- Carries two headed studs on a bed end's post. The bed frame hooks onto them.
- Datum: an 8 mm hole in the post's inner face, on its centre line, which a safety screw enters. The screw must pass through this part too.
- Studs at 3 mm towards the bed's middle and 18 mm below the datum, and at 3 mm away from the middle and 32 mm above it. Each has a 7.8 mm spigot, 3 mm long, behind an 11.5 mm shoulder.
- The post is box tube with a 2 mm wall. Its face is 40 mm wide with 4 mm corner radii.
- The frame's hook passes 5 mm from the post's face. Nothing but the studs may reach it.
- Load: 1,500 N downward, at worst all on one stud.
- Bedroom use, wiped with disinfectant.
- 8,000 a year (four per bed).

The post's wall is too thin to hold a stud squarely, so this plate spreads the load over it. I laser cut it from 4 mm S355, which leaves 1 mm to the passing hook. The two 8 mm stud holes are deeper than the 3 mm spigots, so each stud can be plug-welded from behind with the weld below the surface. One stud carrying all 1,500 N bears on 7.8 x 3 mm, which is 64 MPa.

The outline is 28 x 84 mm with 4 mm corners. At 28 mm it sits inside the post's 32 mm flat, with 2 mm a side for the weld bead. It is centred between the studs and leaves 13 mm of steel beyond each hole. A third 8 mm hole lets the safety screw through. The plate is tumbled to take off the laser's edge, then welded to the post and coated with it.

CAD program (OpenSCAD, mm):

```openscad
// Stud plate.

$fn = 96;

STUD_AT = [[-3, 340], [3, 390]];  // outward from the post's centre, and height: staggered, so that an end hooks on by one face only
STUD_SPIGOT = [8, 3];
STUD_PLATE = [28, 84, 4];
LOCK_Z = 358;
LOCK_HOLE = 8;

eps = 0.01;


// A flat piece about z = 0, with holes [x, y, d].
module plate(holes, thickness) {
    difference() {
        linear_extrude(thickness, center = true) children();
        for (h = holes)
            translate([h[0], h[1], 0])
                cylinder(d = h[2], h = thickness + 2 * eps, center = true);
    }
}


// Both studs are plug-welded from behind; then it is welded to the post round its edge, with the bead below its face
module outline() {
    translate([0, (STUD_AT[0][1] + STUD_AT[1][1]) / 2 - LOCK_Z])
        offset(r = 4) offset(delta = -4)
            square([STUD_PLATE[0], STUD_PLATE[1]], center = true);
}

plate(
    [[0, 0, LOCK_HOLE], for (s = STUD_AT) [s[0], s[1] - LOCK_Z, STUD_SPIGOT[0]]],
    thickness = STUD_PLATE[2]
) outline();
```
